Job: carry 8 N m between the two end fittings of a telescopic shaft, while a guide slides inside. Distances are from the centre of the lower joint.

- Lower fitting: shoulder at 46 mm, with a plug 26.8 mm in diameter that reaches to 70 mm.
- Upper fitting: socket 30.2 mm in diameter, from 778 mm to its floor at 803 mm.
- Both fits include a 0.2 mm gap for adhesive.
- Inside: a 26.6 mm guide on a 16 mm shaft strokes quickly and must not pump air.
- Outside: the tube passes through a 36 mm opening.
- Speed: up to 400 rpm.
- 40 a year.

The two fittings set a 30 x 27 mm tube, 757 mm long, which passes the 36 mm opening with 3 mm all round. What remains is to choose a material that is stiff enough and to let the air out.

Drawn 6061 tube, sawn to length, is enough. At 8 N m the wall sees 8000 x 15/27,350 = 4.4 MPa, and the free length twists about 0.5°. The bonded laps carry roughly 0.3 MPa, so no screws are needed.

For the air, two opposite 6 mm holes are drilled near each end. They lie 30 and 726 mm from the lower end, which keeps their edges 3 mm clear of both bonded laps, so adhesive is less likely to close them.

CAD program (CadQuery, mm):

```python
"""Inner tube. Its lower end is at z = 0, 46 mm over the centre of the lower joint."""

import cadquery as cq

SLEEVE_FLOOR = 70
VENT = 6
SPLINE_NUT_LENGTH = 50
NUT_MIDDLE = 831  # over the centre of the lower joint
INNER_TUBE, INNER_BORE, PLUG_SEAT = 30, 27, 46
HOLDER_SOCKET = 25
HOLDER_SHOULDER = 3
HOLDER_Z = NUT_MIDDLE - SPLINE_NUT_LENGTH / 2 - HOLDER_SHOULDER - HOLDER_SOCKET
INNER_TUBE_LENGTH = HOLDER_Z + HOLDER_SOCKET - PLUG_SEAT

INNER_VENTS = (SLEEVE_FLOOR - PLUG_SEAT + VENT, INNER_TUBE_LENGTH - HOLDER_SOCKET - VENT)

vents = (
    cq.Workplane("YZ", origin=(-INNER_TUBE / 2, 0, 0))
    .pushPoints([(0, z) for z in INNER_VENTS])
    .circle(VENT / 2)
    .extrude(INNER_TUBE)
)

result = (
    cq.Workplane("XY")
    .circle(INNER_TUBE / 2)
    .circle(INNER_BORE / 2)
    .extrude(INNER_TUBE_LENGTH)
    .cut(vents)
)
```
